This is a corner post of a potting machine's cabinet, standing between a foot plate and an 8 mm deck whose underside is 708 mm higher. Taking the foot plate's top as datum, 40 mm square rails meet the post on two adjacent sides, their centre lines at 20 and 688 mm. Each rail end carries an M8 button-head screw on its centre line, which must be held by the post and tightened after the rail is in place. An M8 screw comes up through the foot plate on the post's axis. Hinges and panels are fixed to it with M6 screws at various heights. With full tanks, and the machine rocking on two feet, the post carries 1.1 kN. It stands in a dry workshop; we need 240 a year.

The 40 mm rails and the fixings at various heights both point to 40 x 40 mm profile with 8 mm slots, in 6063-T6. Its faces lie flush with the rails, and hinges can go at any height without drilling. The post is sawn to 708 mm and anodised.

A rail's screw head slides into the slot behind its lips. To tighten it, a key must come from the opposite side, so 7.5 mm holes run right through at 20 and 688 mm in both directions. They are drilled in a jig.

Only the lower end of the core is tapped, M8 and 15 mm deep, because nothing screws into the top. The weakest section is where the key holes cross. About 580 mm² remains there, so 1.1 kN gives 1.9 MPa. Stiff joints and room for slot nuts set the section, not strength.

The model, in CadQuery:

```python
"""High post."""

import cadquery as cq

PROFILE, PROFILE_R = 40, 2
HALF = PROFILE / 2
SLOT_W, SLOT_LIP = 8.2, 4.3
SLOT_ROOM, SLOT_SHOULDER, SLOT_FLOOR, SLOT_DEPTH = 20.5, 7.6, 11.2, 12.3
CORE_D, CORE_TAP, KEY_HOLE = 6.8, 15, 7.5
VOID, VOID_AT = 5.8, 15.3
UNDER = 84
HIGH_DECK = 800
HIGH_DECK_T = 8
HIGH_TOP = HIGH_DECK - HIGH_DECK_T
BASE_Z = UNDER + HALF
HIGH_Z = HIGH_TOP - HALF


def mirrored(half):
    """A whole outline from its right half."""
    return [*half, *((-x, y) for x, y in reversed(half))]


def profile(length):
    """Slotted profile along z."""
    outline = mirrored([(SLOT_W / 2, 0), (SLOT_W / 2, -SLOT_LIP), (SLOT_ROOM / 2, -SLOT_LIP), (SLOT_ROOM / 2, -SLOT_SHOULDER), (SLOT_FLOOR / 2, -SLOT_DEPTH)])
    slot = cq.Workplane("XY", origin=(0, HALF, 0)).polyline(outline).close().extrude(length)
    voids = cq.Workplane("XY").rarray(2 * VOID_AT, 2 * VOID_AT, 2, 2).rect(VOID, VOID).extrude(length).edges("|Z").fillet(1)
    body = cq.Workplane("XY").rect(PROFILE, PROFILE).extrude(length).edges("|Z").fillet(PROFILE_R)
    for angle in (0, 90, 180, 270):
        body = body.cut(slot.rotate((0, 0, 0), (0, 0, 1), angle))
    return body.cut(cq.Workplane("XY").circle(CORE_D / 2).extrude(length)).cut(voids)


def member(length, heights):
    """A post: core tapped M8 for the centre screw, and key holes to reach those of its neighbours."""
    part = profile(length).cut(cq.Workplane("XY").circle(8 / 2).extrude(CORE_TAP))
    for plane in ("YZ", "XZ"):
        holes = cq.Workplane(plane).pushPoints([(0, z) for z in heights]).circle(KEY_HOLE / 2).extrude(HALF, both=True)
        part = part.cut(holes)
    return part


heights = (BASE_Z - UNDER, HIGH_Z - UNDER)

result = member(HIGH_TOP - UNDER, heights)
```
